- Datum for all sizes: craft centre on the ground, x toward the tail, z up; mm.
- The part is the floor of a slide-in quadcopter battery, and the cell is stuck to it.
- It slides on a flat deck at z 21.3.
- The case above has its rim at z 22.4 and walls 1.0 thick. It is 18.6 wide from x -26.3 to 28.95. Behind that it follows a half-ellipse, 15 long and 13.6 in half width, ending at x 36.5.
- Cell: 48 x 16, from x -19.3 to 28.7. An upright circuit board stands ahead of it, its front face at x -21.8.
- The case has a thumb latch that bends down about x 13.5. Its underside is at z 34.4 between x 29.2 and 30.7, and it must go no further than 4.6°.
- The 20 g battery lands at up to 40 times its weight, so 8 N.
- Once joined, it is never opened. 100,000 a year.

A pouch cell should stay shut away, so I weld the lid to the case, and both are ABS. The lid is an injection-moulded plate 1.0 mm thick, from z 21.4 to 22.4. The deck lies 0.1 mm below and backs most of it, so the 8 N of a landing is spread and hardly bends it.

Lips 1 mm high place it in the case before welding. Two short ones stand at the front, ahead of the board, with 0.1 mm of play. A curved one follows the tail's wall with 0.15. If the plate and the case's rim met flat, an ultrasonic weld would have nowhere to start, and the seam would be weak and patchy. So the plate has a pointed ridge along the middle of the case's 1.0 mm rim, 0.3 mm high, 0.4 mm wide at its foot and 0.05 mm at its tip. It melts first, and the lid is pressed home until plate and rim meet. The ridge breaks off for 8.4 mm at the front, where the case has an opening 8.0 mm wide for its sockets. While the case still rests on the ridge, the lips already reach 0.7 mm into it.

The latch needs a stop, or a strong thumb would overbend it. At 4.6 degrees its underside drops (30.7 - 13.5) x tan 4.6° = 1.4 mm. A post 7.2 mm wide therefore rises to z 33.0, just behind the cell, and keeps it from sliding back as well. The post is 1.5 mm thick at its top and drafted toward its foot.

The front edge is chamfered by 0.45 mm, so that it rides onto the deck without catching.

The model, in CadQuery:

```python
"""Battery lid. The battery's floor, with lips that locate it in the case.."""

import math
import cadquery as cq

WALL = 1.0
DRAFT = 0.6
PLAY = 0.1
BAND_HIGH = 21.3
WAIST = (36.5, 13.6, 15)  # tail, half width and length of the rounded end
TAIL_SEAM = 28.8
CATCH_UNDER = 36.4  # underside of the lip in the aircraft that catches the case's latch
PACK_BOTTOM = BAND_HIGH + PLAY
PACK_FLOOR = PACK_BOTTOM + WALL
PACK_FRONT = -26.3
PACK_HALF = 9.3
LID_LEAD_IN = 0.45
CAP_FRONT = TAIL_SEAM + 0.15
LATCH_ROOT = 13.5
LATCH_HALF = 3.6
LATCH_THICK = 1.7
LATCH_ANGLE = 4.6
LATCH_NECK = CATCH_UNDER - 0.3
LATCH_STOP_XS = (29.2, 30.7)
LATCH_STOP = LATCH_NECK - LATCH_THICK - (LATCH_STOP_XS[1] - LATCH_ROOT) * math.tan(math.radians(LATCH_ANGLE))
CHARGE_SIZE = (16, 10)
CHARGE_AT = (-21, 0, PACK_FLOOR + CHARGE_SIZE[1] / 2)
WELD_RIDGE = (0.3, 0.4, 0.05)  # height, width at the foot and at the tip
WELD_GAP = 8.4  # the case's front is open here for its sockets


def block(xs, ys, zs):
    """A box between two values on each axis."""
    size = [abs(b - a) for a, b in (xs, ys, zs)]
    return cq.Workplane("XY").box(*size).translate(tuple(sum(span) / 2 for span in (xs, ys, zs)))


def rib(xs, ys, tip, root):
    """A drafted block, with these sizes at its tip."""
    grow = 2 * abs(root - tip) * math.tan(math.radians(DRAFT))
    return (
        cq.Workplane("XY", origin=(sum(xs) / 2, sum(ys) / 2, root))
        .rect(abs(xs[1] - xs[0]) + grow, abs(ys[1] - ys[0]) + grow)
        .extrude(tip - root, taper=DRAFT)
    )


def waist(inset, level):
    """The rounded tail of the hull's outline at the height of the battery's floor, moved inward by inset."""
    tail, half, back = WAIST
    return (
        cq.Workplane("XY", origin=(tail - back, 0, level))
        .ellipseArc(back - inset, half - inset, -90, 90, startAtCurrent=False)
        .close()
    )


def oblong(xs, half, level):
    """A rectangle between two values of x, reaching half to each side."""
    return cq.Workplane("XY", origin=(sum(xs) / 2, 0, level)).rect(xs[1] - xs[0], 2 * half)


def ruled(sketches):
    """A solid with straight sides between outlines."""
    return cq.Workplane(obj=cq.Solid.makeLoft([sketch.val() for sketch in sketches], True))


def rim_block(foot, tip):
    """The case's outline as a solid as high as the weld's ridge, moved inward by foot at the plate and by tip at the top."""
    rows = [(PACK_FLOOR, foot), (PACK_FLOOR + WELD_RIDGE[0], tip)]
    cap = ruled([waist(inset, z) for z, inset in rows])
    cap = cap.intersect(ruled([oblong((CAP_FRONT + inset, 40), 20, z) for z, inset in rows]))
    pack = ruled([oblong((PACK_FRONT + inset, CAP_FRONT + WALL), PACK_HALF - inset, z) for z, inset in rows])
    return cap.union(pack)


lip = (
    waist(WALL + 0.15, PACK_FLOOR).extrude(1)
    .cut(waist(WALL + 0.15 + WALL, PACK_FLOOR).extrude(1))
    .cut(block((0, CAP_FRONT + 2), (-20, 20), (0, 30)))
)

# starts the ultrasonic weld, along the middle of the case's rim
ridge = (
    rim_block((WALL - WELD_RIDGE[1]) / 2, (WALL - WELD_RIDGE[2]) / 2)
    .cut(rim_block((WALL + WELD_RIDGE[1]) / 2, (WALL + WELD_RIDGE[2]) / 2))
    .cut(block((PACK_FRONT - 1, PACK_FRONT + 2), (-WELD_GAP / 2, WELD_GAP / 2), (0, 30)))
)

cap = waist(0.03, PACK_BOTTOM).extrude(WALL).cut(block((0, CAP_FRONT), (-20, 20), (0, 30)))
lid = (
    block((PACK_FRONT, CAP_FRONT), (-PACK_HALF, PACK_HALF), (PACK_BOTTOM, PACK_FLOOR))
    .faces("<X").edges("|Z or <Z").chamfer(LID_LEAD_IN)
    .union(cap)
    .union(lip)
    .union(ridge)
    # ends the latch's travel, and stands behind the cell
    .union(rib(LATCH_STOP_XS, (-LATCH_HALF, LATCH_HALF), LATCH_STOP, PACK_FLOOR))
)
for side in (-1, 1):
    inner = PACK_HALF - WALL - PLAY
    lid = lid.union(
        block(
            (PACK_FRONT + WALL + PLAY, CHARGE_AT[0] - 2.6),
            (side * (inner - WALL), side * inner),
            (PACK_FLOOR, PACK_FLOOR + 1),
        )
    )

result = lid
```
